The user drives a folding riveter by pushing this piece with one hand, up to 600 N. The datum is the line of two bolts that join it to the tool's links.

- Bolts: 4.95 mm shoulders, 27.4 mm long. They move from 12.2 mm apart (tool open) to 31.9 mm (folded), yet the handle must stay square.
- Links: a stack 14.2 mm thick, 13.5 mm wide, entering from the front. They swing from 22.5° to the tool's axis (open) to 85.4° (folded), and then stand out at both sides of this piece. They meet on a pin midway between the bolts, 14.8 mm behind the datum when open and 1.3 mm when folded. The pin's ends, up to 8 mm across, stand 1.5 mm off the stack.
- Folded, a screw with a 9.5 mm head comes to 12.3 mm in front of the datum, also midway. Its head stands 2.8 mm off the stack on top, its nut and end 8 mm underneath.
- It carries four spare nosepieces: M8 × 1, shanks up to 12 mm.
- A gloved hand 90 mm across.
- Room: 110 mm behind the datum, 210 mm wide.
- Light; 8,000 a year.

One bolt sits in a hole and the other in a crosswise slot. Its way relative to the first is 19.7 mm, and the slot adds 1 mm at each end. This keeps the handle square, though the hand shifts about 10 mm sideways during the stroke.

The shape is a D-frame with a fork in front, die cast in A380 for low mass. The fork is 14.9 mm wide at its floor, 22 mm behind the bolts, and opens forwards with 1° of draft. A channel in each cheek clears the pin's ends, and a notch in front takes the screw when folded.

The window is 100 mm wide at the grip, with four scallops at 25 mm pitch. The frame is 27 mm thick. Pockets core the grip from the underside to a 5 mm floor, with two 4 mm ribs.

Bosses on the sloping sides give the nosepieces flat seats, tapped 9 mm deep and drilled through into the window. The casting is powder coated before the hole and slot are milled and the threads cut: some 0.08 mm of powder on each wall would fill the bolts' 0.15 mm of play.

CAD program (FreeCAD, mm):

```python
"""Handle."""

import FreeCAD as App
import Part
from FreeCAD import Vector
from math import acos, asin, atan2, cos, degrees, radians, sin, sqrt, tan

LINK = 170
LINK_T = 3.5  # so thick that an arm's push of 600 N doesn't bow the open lattice
LINK_W = 13.5
PLAY = 0.1  # between pieces that move on each other; the shoulders of the screws keep it
ROOM = 0.6  # where a screw or pin nears the handle
LINK_HOLE = 5.1
BOLT_ARM = 16  # from the short links' common pin to each handle bolt
POSE, OPEN = 67.2, 22.5  # angle between a link and the tool's axis
PIN_HEAD_D, PIN_END = 8, 1.5  # the centre pin's head; how far either end stands off the links
DRAFT, CORE_DRAFT, CORE_FILLET = 1.5, 2.5, 1  # of the casting: draft outside and in the window, draft of the pockets, fillet at their floor
PITCH = 1  # of all cut threads
NOSE_THREAD = 8
EDGE = 0.5
HANDLE_FRONT, HANDLE_WIDEST, HANDLE_BACK = (-9, 20), (20, 70), (79, 48.5)
FRONT_R, WIDEST_R, BACK_R, RIM_R, WINDOW_R, WINDOW_CORNER = 10, 8, 10, 2, 1.5, 3
WINDOW_X, WINDOW_Y, SIDE_END = 25, 58.5, 48.5
CUSP_X, CUSP_R, FINGER, SCALLOP_R, GRIP_R = 52.5, 7, 25, 19, 6
HANDLE_T, FORK_FLOOR, FORK_PLAY, FORK_DRAFT = 27, 22, 0.35, 1
SLOT_RUN = 1  # past the bolt, at both ends of its way
STOW_X, BOSS_D, BOSS_H = (33, 51), 13, 1
STOW_THREAD_L, STOW_DEPTH = 9, 18
CORE_SIDE = [(63, 38), (56, 54), (74.5, 47)]  # pockets under the grip
CORE_R, CORE_FLOOR, RIB_T = 2.5, 5, 4
LINK_HEAD = (9.5, 2.75, 3)


def slope(angle):
    return tan(radians(angle))


def polar(length, angle):
    return Vector(length * cos(radians(angle)), length * sin(radians(angle)), 0)


def heading(vector):
    return degrees(atan2(vector.y, vector.x))


STACK = 2 * LINK_T + PLAY  # from the middle plane to the outer face of the lattice
BOLT_Y = polar(BOLT_ARM, POSE).y
CLOSED = 90 - degrees(asin(2 * LINK_W / LINK)) / 2  # the links lie edge to edge
PIN_Y = [polar(BOLT_ARM, angle).y - BOLT_Y for angle in (OPEN, CLOSED)]  # the centre pin's way across the handle
SLOT_Y = (2 * PIN_Y[0] + BOLT_Y - SLOT_RUN, 2 * PIN_Y[1] + BOLT_Y + SLOT_RUN)
NOTCH = (-polar(LINK - BOLT_ARM, CLOSED).x, PIN_Y[1])  # place of the last centre screw when the tool is closed, from the handle's bolt line
SIDE_SLOPE = (HANDLE_WIDEST[1] - HANDLE_BACK[1]) / (HANDLE_BACK[0] - HANDLE_WIDEST[0])
SEATS = [(x, HANDLE_WIDEST[1] - (x - BOSS_D / 2 - HANDLE_WIDEST[0]) * SIDE_SLOPE + BOSS_H) for x in STOW_X]


def rectangle(left, right, low, high):
    return [(left, low), (right, low), (right, high), (left, high)]


def rounded_outline(corners, radii, z, grow):
    """A counterclockwise polygon with rounded corners at height z, offset outwards by grow."""
    arcs = []
    for i, radius in enumerate(radii):
        corner = Vector(*corners[i], z)
        back = (Vector(*corners[i - 1], z) - corner).normalize()
        ahead = (Vector(*corners[(i + 1) % len(corners)], z) - corner).normalize()
        inwards = (back + ahead).normalize()
        half = back.getAngle(ahead) / 2
        centre = corner + inwards * (radius / sin(half))
        reach = radius / tan(half)
        arc = [corner + back * reach, centre - inwards * radius, corner + ahead * reach]
        convex = ahead.cross(back).z > 0
        scale = 1 + (grow if convex else -grow) / radius
        arcs.append([centre + (p - centre) * scale for p in arc])
    edges = []
    for arc, following in zip(arcs, arcs[1:] + arcs[:1]):
        edges.append(Part.Arc(*arc).toShape())
        edges.append(Part.LineSegment(arc[2], following[0]).toShape())
    return Part.Wire(edges)


def drafted(corners, radii, height, draft):
    """A prism up from z = 0 with rounded corners; it narrows if draft is positive."""
    bottom = rounded_outline(corners, radii, 0, 0)
    top = rounded_outline(corners, radii, height, -height * slope(draft))
    return Part.makeLoft([bottom, top], True, True)


def top_face(shape):
    return max(shape.Faces, key=lambda face: face.CenterOfMass.z)


def fork_room(past):
    """The gap between the handle's cheeks, drawn on past its front edge."""
    mouth, floor, notch = HANDLE_FRONT[0] - past, STACK + FORK_PLAY, LINK_HEAD[0] / 2 + ROOM
    wide = floor + (FORK_FLOOR - mouth) * slope(FORK_DRAFT)
    end = HANDLE_WIDEST[1] + past
    section = [(mouth, -wide), (FORK_FLOOR, -floor), (FORK_FLOOR, floor), (mouth, wide), (mouth, -wide)]
    gap = Part.Face(Part.makePolygon([Vector(x, -end, z) for x, z in section])).extrude(Vector(0, 2 * end, 0))
    inner = [e for e in gap.Edges if e.BoundBox.XMin > FORK_FLOOR - 1 and e.BoundBox.YLength > end]
    gap = gap.makeFillet(EDGE, inner)
    # a channel in each cheek for the ends of the centre pin
    side = PIN_HEAD_D / 2 + ROOM
    channel = drafted(
        rectangle(-floor - PIN_END, floor + PIN_END, PIN_Y[0] - side, PIN_Y[1] + side),
        [EDGE] * 4,
        FORK_FLOOR - mouth,
        -FORK_DRAFT,
    )
    channel = channel.rotated(Vector(0, 0, 0), Vector(0, 1, 0), -90).translated(Vector(FORK_FLOOR, 0, 0))
    # takes the last centre screw and its nut when the tool is closed
    screw = Part.makeCylinder(
        notch, HANDLE_T / 2 + STACK + LINK_HEAD[1] + ROOM, Vector(NOTCH[0], NOTCH[1], -HANDLE_T / 2)
    )
    return gap.fuse(channel).fuse(screw).removeSplitter()


def pierced(opening, radius):
    """A slab of half the handle's thickness, with a drafted opening whose rim is rounded."""
    length, width = 4 * HANDLE_BACK[0], 4 * HANDLE_WIDEST[1]
    slab = Part.makeBox(length, width, HANDLE_T / 2, Vector(-length / 2, -width / 2, 0)).cut(opening)
    top = top_face(slab)
    rim = [wire for wire in top.Wires if not wire.isSame(top.OuterWire)][0].Edges
    return slab.makeFillet(radius, rim)


def finger_outline(z):
    """The scalloped opening at height z, wider by the draft."""
    grow = z * slope(DRAFT)
    start, bend = [Vector(x, WINDOW_Y - (x - WINDOW_X) * SIDE_SLOPE, 0) for x in (0, SIDE_END)]
    out = Vector(SIDE_SLOPE, 1, 0).normalize()  # square to the side wall

    # centres of the arcs: the corner next to the wall, a finger's scallop, and the cusps
    chord = Vector(CUSP_X, FINGER, 0) - bend
    corner_r = -chord.dot(chord) / (2 * chord.dot(out))
    corner = bend - out * corner_r
    scallop = Vector(CUSP_X - sqrt(SCALLOP_R**2 - (FINGER / 2) ** 2), FINGER / 2, 0)
    reach, corner_reach = SCALLOP_R + CUSP_R, corner_r + CUSP_R
    middle_cusp = Vector(scallop.x + sqrt(reach**2 - (FINGER / 2) ** 2), 0, 0)
    across = corner - scallop
    turn = degrees(acos((reach**2 + across.Length**2 - corner_reach**2) / (2 * reach * across.Length)))
    outer_cusp = scallop + polar(reach, heading(across) - turn)

    # ends and middles of the arcs on one side
    low, high = heading(middle_cusp - scallop), heading(outer_cusp - scallop)
    bottom, top = heading(outer_cusp - corner), heading(out)
    half = [scallop + polar(SCALLOP_R + grow, angle) for angle in (low, (low + high) / 2, high)]
    half.append(outer_cusp + polar(CUSP_R - grow, 180 + (high + bottom) / 2))
    half += [corner + polar(corner_r + grow, angle) for angle in (bottom, (bottom + top) / 2, top)]
    half.append(start + out * grow)

    points = [Vector(p.x, -p.y, z) for p in reversed(half)]
    points.append(Vector(middle_cusp.x - CUSP_R + grow, 0, z))
    points += [Vector(p.x, p.y, z) for p in half]
    edges = [Part.LineSegment(points[0], points[1]).toShape()]
    for i in range(1, len(points) - 2, 2):
        edges.append(Part.Arc(*points[i : i + 3]).toShape())
    edges.append(Part.LineSegment(points[-2], points[-1]).toShape())
    edges.append(Part.LineSegment(points[-1], points[0]).toShape())
    return Part.Wire(edges)


def window_frame():
    """What stands round the window: well rounded under the fingers, crisp along the fork."""
    fingers = Part.makeLoft([finger_outline(0), finger_outline(HANDLE_T)], True, True)
    front = drafted(
        rectangle(WINDOW_X, WINDOW_X + HANDLE_BACK[0], -WINDOW_Y, WINDOW_Y),
        [WINDOW_CORNER] * 4,
        HANDLE_T,
        -DRAFT,
    )
    return pierced(fingers, GRIP_R).fuse(pierced(front, WINDOW_R)).removeSplitter()


def grip_pockets():
    inner, outer = CORE_SIDE[0][0], CORE_SIDE[2][0]
    low, high = (FINGER - RIB_T) / 2, (FINGER + RIB_T) / 2  # the sides of a rib
    side = [(inner, high), (outer, high)] + CORE_SIDE[::-1]
    pockets = []
    for plan in (rectangle(inner, outer, -low, low), side, [(x, -y) for x, y in reversed(side)]):
        pocket = drafted(plan, [CORE_R] * len(plan), HANDLE_T - CORE_FLOOR, CORE_DRAFT)
        pocket = pocket.makeFillet(CORE_FILLET, top_face(pocket).Edges)
        pockets.append(pocket.translated(Vector(0, 0, -HANDLE_T / 2)))
    return pockets


def seat_cylinders(diameter, length):
    """A cylinder from each seat on the handle's sides inwards."""
    return [
        Part.makeCylinder(diameter / 2, length, Vector(x, way * y, 0), Vector(0, -way, 0))
        for x, y in SEATS
        for way in (1, -1)
    ]


def handle_casting():
    """The handle before drilling: D-frame, scalloped grip, fork, bosses and pockets."""
    side = [HANDLE_FRONT, HANDLE_WIDEST, HANDLE_BACK]
    points = [(x, -y) for x, y in side] + side[::-1]
    radii = [FRONT_R, WIDEST_R, BACK_R]
    casting = drafted(points, radii + radii[::-1], HANDLE_T / 2, DRAFT)
    casting = casting.makeFillet(RIM_R, top_face(casting).Edges)
    casting = casting.common(window_frame()).removeSplitter()
    casting = casting.fuse(casting.mirror(Vector(0, 0, 0), Vector(0, 0, 1))).removeSplitter()
    for boss in seat_cylinders(BOSS_D, BOSS_D / 2):
        casting = casting.fuse(boss)
    casting = casting.cut(fork_room(1))
    for pocket in grip_pockets():
        casting = casting.cut(pocket)
    return casting


bolt_hole = Part.makeCylinder(LINK_HOLE / 2, 2 * HANDLE_T, Vector(0, -BOLT_Y, -HANDLE_T))
slot_r = LINK_HOLE / 2
slot_ends = [
    Vector(slot_r, SLOT_Y[1], -HANDLE_T),
    Vector(-slot_r, SLOT_Y[1], -HANDLE_T),
    Vector(-slot_r, SLOT_Y[0], -HANDLE_T),
    Vector(slot_r, SLOT_Y[0], -HANDLE_T),
]
slot_outline = Part.Wire([
    Part.Arc(slot_ends[0], Vector(0, SLOT_Y[1] + slot_r, -HANDLE_T), slot_ends[1]).toShape(),
    Part.LineSegment(slot_ends[1], slot_ends[2]).toShape(),
    Part.Arc(slot_ends[2], Vector(0, SLOT_Y[0] - slot_r, -HANDLE_T), slot_ends[3]).toShape(),
    Part.LineSegment(slot_ends[3], slot_ends[0]).toShape(),
])
bolt_slot = Part.Face(slot_outline).extrude(Vector(0, 0, 2 * HANDLE_T))
handle = handle_casting().cut(bolt_hole).cut(bolt_slot)
for bore in seat_cylinders(NOSE_THREAD, STOW_THREAD_L) + seat_cylinders(NOSE_THREAD - PITCH, STOW_DEPTH):
    handle = handle.cut(bore)

result = handle.removeSplitter()
Part.show(result)
```
